Eight of these carry a tracked robot on the inside of its rubber belts, so 240 are needed a year. All positions are from the belt's middle. Guide horns 22 mm high reach 30 mm to each side and must pass through the wheel, which may press only on the smooth lanes outside them. The wheel turns on two sealed 6205 bearings (25 × 52 × 15 mm) whose inner faces are 43 mm from the middle, on an axle that is 31 mm thick between them. Bogie plates stand 66 mm out on both sides. A suspension beam, 20 mm thick, runs along the belt's middle and comes within 39 mm of the axle's centre when the bogie tilts fully; it too must pass through the wheel. The axle is 75 mm above the belt's running face. One wheel may briefly carry 6.7 kN, doubled by shocks, at up to 430 rpm in grit and water.

The wheel needs two rims with a deep gap for the horns. The rims are 150 mm across and run from 34 to 62 mm off the middle, which leaves 4 mm beside the horns and 4 mm to the bogie plates. Between them a 66 mm waist lies 42 mm below the rims, so the 22 mm horns never touch it. The beam sets its limit: it passes the waist with 6 mm to spare.

It is all one turned piece of 6061. A steel wheel of this shape would weigh about 7 kg, and this one weighs about 2.5 kg. Hard anodising protects the rims from grit.

Each bearing sits in a 51.98 mm bore, a press fit, against a shoulder left by the 46 mm middle bore. That bore also clears the axle. The bearings lie inside the rims' width, so the load goes nearly straight down into them. Shared evenly by the rims, a shock of 13.4 kN puts 6.7 kN on each, below the 7.8 kN static rating of a 6205.

CAD program (CadQuery, mm):

```python
"""Road wheel."""

import cadquery as cq

WHEEL_D = 150
RIM_IN = 34
RIM_OUT = 62
SEAT_IN = 43
WHEEL_SEAT = 51.98  # N7 for 6205; each outer ring rests against the shoulder of the middle bore

# Half section above z = 0, from the middle bore round to the hub between the rims
upper = [
    (46 / 2, SEAT_IN),
    (WHEEL_SEAT / 2, SEAT_IN),
    (WHEEL_SEAT / 2, RIM_OUT - 3 - 0.8),
    (WHEEL_SEAT / 2 + 0.8, RIM_OUT - 3),
    (120 / 2, RIM_OUT - 3),
    (126 / 2, RIM_OUT),
    (WHEEL_D / 2 - 2, RIM_OUT),
    (WHEEL_D / 2, RIM_OUT - 2),
    (WHEEL_D / 2, RIM_IN),
    (66 / 2, RIM_IN),
]
lower = [(r, -z) for r, z in reversed(upper)]

# twin rims that straddle the guide horns; seats for two 6205
wheel = (
    cq.Workplane("XZ")
    .polyline(upper + lower)
    .close()
    .revolve(360, (0, 0), (0, 1))
)

result = wheel
```
